A rubber lip seal of 120 × 140 × 12 keeps coolant and grit out of a robot's wrist joint. The part that turns inside it is soft aluminium, which the lip would soon groove. Give the lip something better to run on.

The aluminium neck has a seat of 114 mm diameter, 13 mm long, that ends at a shoulder; beyond the shoulder the neck is 120 mm. The lip touches about 7 mm from the free end. At assembly the neck is pushed into the seal from that end, and nobody can see the lip then.

The joint swings at up to 260°/s, back and forth, in both directions. It is fitted at 20 °C and works between 5 and 60. It mustn't turn on the neck or let fluid creep under it. There is one in each arm, for 400 arms a year.

Grit under the lip does the harm, not speed, which is only 0.27 m/s. So the track has to be hard and smooth: a ring of 42CrMo4, turned from tube, hardened, and ground inside and out. The outside is plunge ground, without feed along the axis, because spiral marks would pump fluid past a lip that turns both ways.

The ring is 12.5 mm long and 3 mm thick. Its bore is 0.08 mm under the 114 mm seat. Aluminium shrinks more than steel in the cold, but from 20 to 5 °C that takes only 0.02 mm, so the ring stays tight and closed against creeping fluid. Even if the neck didn't give at all, the grip would stretch it with only 147 MPa at 20 °C and about 240 at 60 °C, which hardened steel bears.

The free end has a cone from 114.5 to 120 mm over 5 mm. It is there to open the lip gently in the blind assembly, and ends before the place where the lip runs. For a 120 mm shaft ISO 6194 asks for a small end of 114.5 mm or less. One of 115.5 mm would be 1 mm too large, and a lip that comes in off centre could catch on the ring's end. The bore has a 0.5 mm lead-in only at the other end, which goes onto the neck first. At this end it would cut away the cone's tip, which is 0.3 mm thick.

CAD program (build123d, mm):

```python
"""Wear sleeve."""

from collections import namedtuple
from build123d import *

X = Vector(1, 0, 0)
LEAD = 0.5  # lead-in on turned edges and milled seats
RING_GRIP = 0.08
Round = namedtuple("Round", "outside inside grooves undercuts", defaults=((), (), ()))


def steps(start, *parts):
    """A stepped profile from z = start: each part is (diameter, the z where it ends)."""
    ends = [start, *(z for _, z in parts)]
    return [p for (d, z), before in zip(parts, ends) for p in ((d, before), (d, z))]


def lands(profile):
    """Its cylinders: diameter, from and to."""
    return [(d, start, end) for (d, start), (next_d, end) in zip(profile, profile[1:]) if d == next_d]


SEAL = (120, 140, 12)
TRACK_BORE, TRACK_L, TRACK_LEAD = 114, 12.5, (114.5, 5)  # the seal's hardened track; TRACK_LEAD is its entry cone's small diameter and length
WEAR_SLEEVE = Round([(TRACK_LEAD[0], 0), (SEAL[0], TRACK_LEAD[1]), (SEAL[0], TRACK_L)], [(TRACK_BORE - RING_GRIP, 0), *steps(LEAD, (TRACK_BORE - RING_GRIP, TRACK_L))])  # the extra point at LEAD keeps the bore's lead-in away from the cone's thin tip


def disc(d, start, end, at=Plane.XY, d_end=None, mode=Mode.ADD):
    """A cylinder, or a cone to d_end, along the plane's normal."""
    with Locations(at.offset(start)):
        if d_end:
            Cone(d / 2, d_end / 2, end - start, align=(Align.CENTER, Align.CENTER, Align.MIN), mode=mode)
        else:
            Cylinder(d / 2, end - start, align=(Align.CENTER, Align.CENTER, Align.MIN), mode=mode)


def spun(points):
    """The solid of revolution about z with this outline of (diameter, z)."""
    return Solid.revolve(Face(Wire.make_polygon([(d / 2, 0, z) for d, z in points])), 360, Axis.Z)


def broken(profile, sense):
    """The profile with a lead-in on each square outside corner, screw holes apart. sense: 1 along the outside, -1 along a bore."""
    points = [Vector(d / 2, z) for d, z in profile]
    points = [points[0] - X * 5 * sense, *points, points[-1] - X * 5 * sense]
    out = []
    for before, here, after in zip(points, points[1:], points[2:]):
        into, on = here - before, after - here
        if abs(into.dot(on)) < 1e-6 and into.cross(on).Z * sense > 0 and min(into.length, on.length) > 1.5 * LEAD and here.X > 3.9 - 2 * min(sense, 0):
            out += [here - into.normalized() * LEAD, here + on.normalized() * LEAD]
        else:
            out.append(here)
    return [(2 * p.X, p.Y) for p in out]


def inner_groove(piece, groove):
    return any(groove[0] - 4 < d < groove[0] and a <= groove[1] < b for d, a, b in lands(piece.inside))


def turn(piece):
    """Revolves a turned piece, and cuts its grooves and undercuts."""
    bore = broken(piece.inside, -1) if piece.inside else [(0, piece.outside[0][1]), (0, piece.outside[-1][1])]
    add(spun([*broken(piece.outside, 1), *bore[::-1]]))
    for groove in piece.grooves:
        d, start, end = groove
        other = 0 if inner_groove(piece, groove) else d + 12
        add(spun([(d, start), (other, start), (other, end), (d, end)]), mode=Mode.SUBTRACT)
    for undercut in piece.undercuts:
        disc(*undercut, mode=Mode.SUBTRACT)


with BuildPart() as sleeve:
    turn(WEAR_SLEEVE)

result = sleeve.part
```
